On the underside of an aircraft's left elevon, this lever turns a pushrod's pull into rotation about the hinge. Measured from the hinge axis and from its inner end, the rod's ball joint takes an M3 bolt 32 mm from the axis, straight below it when the elevon is neutral, and the ball's inboard face is 116.6 mm out. Two 2.2 mm screws from below hold the lever, 14 mm aft of the axis and 111.5 and 126.5 mm out; there the elevon's underside lies about 11 mm below the axis and rises toward the rear at about 14° to its upper face. With the elevon at its full throw of 25° up or down, the stalled servo can pull or push with about 90 N. It works outdoors, and 30 are needed a year.

The bolt sits well ahead of the screws, so the lever leans forward from its base. I draw it as a blade 3 mm thick that tapers from 13 mm at the base to a 9 mm round eye with a 3.2 mm hole. The blade stands against the ball's inboard face.

At full throw the 90 N acts 19 mm below the base and 14 mm ahead of its middle, at about 25° to it. At worst that gives 90 × (19 cos 25° + 14 sin 25°) = 2,100 N mm, or 25 N/mm² on a section of 3 by 13 mm. The ball's centre lies 4.5 mm to the side of the blade's middle, which adds about 12 N/mm² of torsion. Sintered nylon stands both together.

The base is 13 by 23 mm and spreads the load on the elevon. Its upper face follows the sloping underside while its lower face stays parallel to the elevon's top, so it is a wedge from about 1 mm at the front to 4 mm at the rear. The screws then stand square to their heads. A wedge and a blade in one piece, 30 times a year, is easy to sinter and not worth a mould.

The model, in OpenSCAD:

```openscad
/*
Left horn. The origin is the inner end of the hinge axis. x runs aft, parallel to the elevon's upper face, which slopes down by 4 degrees in neutral, so the eye is drawn 2 aft of the axis; y runs inboard and z up.
*/

$fn = 96;
eps = 0.01;

RIGHT = 1;
LEFT = -1;
SIDES = [RIGHT, LEFT];
TRAILING_EDGE = 1.8;
HINGE_SINK = 1.2;
HORN_AFT = 14;
HORN_OUT = 119;
HORN_PLATE = [15, 23, 2.5];
HORN_PITCH = 15;
HORN_ARM = 32;
HORN_THICK = 3;
HORN_SEAT = 13;
SERVO_OUT = 100;
SERVO_TOP = 16.6;
SCREW_CLEAR = 2.5;

// slopes of the elevon's faces, in degrees
TOP_SLOPE = 3.7491;
BOTTOM_SLOPE = 9.7837;
HORN_EYE = [HORN_ARM * sin(TOP_SLOPE), -HORN_ARM * cos(TOP_SLOPE)];

// the elevon's rear corners in plan
INNER_REAR = [57.154, 21.199];
OUTER_REAR = [47.972, 591.263];

HORN_SCREWS = [for (side = SIDES) [HORN_AFT, HORN_OUT + side * HORN_PITCH / 2]];


// The space above the plane of the elevon's lower face.
module above_elevon_underside() {
    run = OUTER_REAR - INNER_REAR;
    yaw = atan2(-run[0], run[1]);
    dip = atan(tan(TOP_SLOPE + BOTTOM_SLOPE) / cos(yaw));
    translate([INNER_REAR[0], INNER_REAR[1], HINGE_SINK - TRAILING_EDGE])
        rotate([0, 0, yaw])
            rotate([0, -dip, 0])
                translate([-80, 0, 0])
                    cube([100, 200, 50]);
}

module plate() {
    translate([HORN_AFT + 2, HORN_OUT, -HORN_SEAT])
        linear_extrude(HORN_SEAT)
            offset(r = 3)
                square([HORN_PLATE[0] - 2 - 6, HORN_PLATE[1] - 6], center = true);
}

module arm() {
    blade = SERVO_OUT + SERVO_TOP;
    translate([0, blade, 0])
        rotate([90, 0, 0])
            linear_extrude(HORN_THICK)
                difference() {
                    hull() {
                        translate(HORN_EYE) circle(4.5);
                        translate([HORN_AFT + 2, 1 - HORN_SEAT])
                            square([HORN_PLATE[0] - 2, 1], center = true);
                    }
                    translate(HORN_EYE) circle(1.6);
                }
}

module right_horn() {
    difference() {
        union() {
            plate();
            arm();
        }
        above_elevon_underside();
        for (screw = HORN_SCREWS)
            translate([screw[0], screw[1], -HORN_SEAT - eps])
                cylinder(d = SCREW_CLEAR, h = 2 * HORN_SEAT);
    }
}

mirror([0, 1, 0]) right_horn();
```
